Design the storage surface at the bottom of a wheeled outdoor grill. Users put fuel bags and tools on it, up to 300 N spread over the surface.

It lies in a welded steel tray with upturned sides. Heights are from the top of the tray's floor:

- The tray is 1,074 × 490 mm inside. Its bottom edges have a 3 mm inside radius.
- The tray's floor is open in the middle, 776 × 344 mm, leaving a border all round.
- Castor bolts come up through the border and end at 13 mm. They must not touch the surface. Their weld nuts, 17 mm across flats and 8 mm high, stand on the border. The outermost bolts are 15 mm from the tray's front side and 16 mm from its ends, the innermost 91 mm and 92 mm.
- The tray's sides rise to 73 mm, and the goods need most of that as a rim.

The shelf becomes a permanent part of the tray. It stands outdoors and gets wet. 300 a year.

The surface has to bridge the bolt ends and span the tray without sagging. A 2 mm mild steel sheet with all four edges folded down does both. With small packers on its edges it can be welded into the tray, and painted with it.

The edges are 16 mm deep overall. They stand on the tray's border and put the underside at 14 mm, 1 mm above the bolts. Most of the tray's height remains as a rim.

At 1,068 × 484 mm it leaves 3 mm on each side, which clears the tray's inside radius. The edges reach 5 mm in from the tray's sides. The nuts begin 6.5 mm from the front side if they are welded on with a flat toward it, and 6.2 mm from the ends.

Bare edges couldn't be soundly welded in. The gap is 3 mm wide and 16 mm deep beside the tray's side, so no torch reaches the feet of the edges, and it is too wide to bridge well on 2 mm sheet. So there are two packers on each side: 25 × 8 mm strips of the same 2 mm sheet, tacked to the edges 5 mm below the shelf's top. There the round of the bend lets the torch in, and they are welded over their tops to shelf and tray. Packers 3 mm thick would fill the gap and leave no play for lowering the shelf into the tray. These leave 1 mm on each side, which the weld can bridge, and end 3 mm above the tray's floor, clear of its inside radius.

Taken as a strip spanning 484 mm, 300 N spread evenly gives about 26 MPa and a sag of about 3 mm, so the sheet needs no ribs. The bolts stand near the corners, where two edges hold the sheet up. Over the innermost, 88 mm from the shelf's front edge and 89 mm from its end, a plate borne on all four edges sags about 0.4 mm under the 300 N and 0.1 mm under its own 80 N, which leaves 0.5 mm clear. The corners are lapped with a 0.5 mm gap, so each edge folds freely.

CAD program (CadQuery, mm):

```python
"""Shelf. Its top face lies on z = 0, 16 mm above the tray's floor."""

import cadquery as cq

THIN = 2
SHEET = 3
CORNER = 0.5
STAND_W = 1080
STAND_D = 496
SHELF_H = 16
PACKER_L = 25
PACKER_H = 8
PACKER_DROP = 5  # from the shelf's top, just under the bend


def channel(plane, width, depth, t):
    """Section of a folded sheet, by its outside, counter-clockwise. The inside radius is one thickness."""
    x = width / 2
    return (
        cq.Workplane(plane)
        .moveTo(x, -depth)
        .lineTo(x, -2 * t)
        .tangentArcPoint((x - 2 * t, 0), relative=False)
        .lineTo(-x + 2 * t, 0)
        .tangentArcPoint((-x, -2 * t), relative=False)
        .lineTo(-x, -depth)
        .lineTo(-x + t, -depth)
        .lineTo(-x + t, -2 * t)
        .tangentArcPoint((-x + 2 * t, -t), relative=False)
        .lineTo(x - 2 * t, -t)
        .tangentArcPoint((x - t, -2 * t), relative=False)
        .lineTo(x - t, -depth)
        .close()
    )


w = STAND_W - 4 * SHEET
d = STAND_D - 4 * SHEET
h = SHELF_H
t = THIN


def fold(plane, across, along, lap):
    """The top with two opposite flanges, which run on past the bends to the corners."""
    flanges = (
        cq.Workplane(plane)
        .center(0, -h / 2 - t)
        .rarray(across - t, 1, 2, 1)
        .rect(t, h - 2 * t)
        .extrude(along / 2 - lap, both=True)
    )
    return channel(plane, across, h, t).extrude(along / 2 - 2 * t, both=True).union(flanges)


# Strips of the same sheet, tacked to the edges; they are welded over their tops to shelf and tray
packers = (
    cq.Workplane("XY", origin=(0, 0, -PACKER_DROP))
    .rarray(w + t, d / 2, 2, 2)
    .rect(t, PACKER_L)
    .rarray(w / 2, d + t, 2, 2)
    .rect(PACKER_L, t)
    .extrude(-PACKER_H)
)

# Corners that show or must be tight are welded shut and dressed; they are drawn as folded
result = fold("YZ", d, w, 0).union(fold("XZ", w, d, t + CORNER)).union(packers)
```
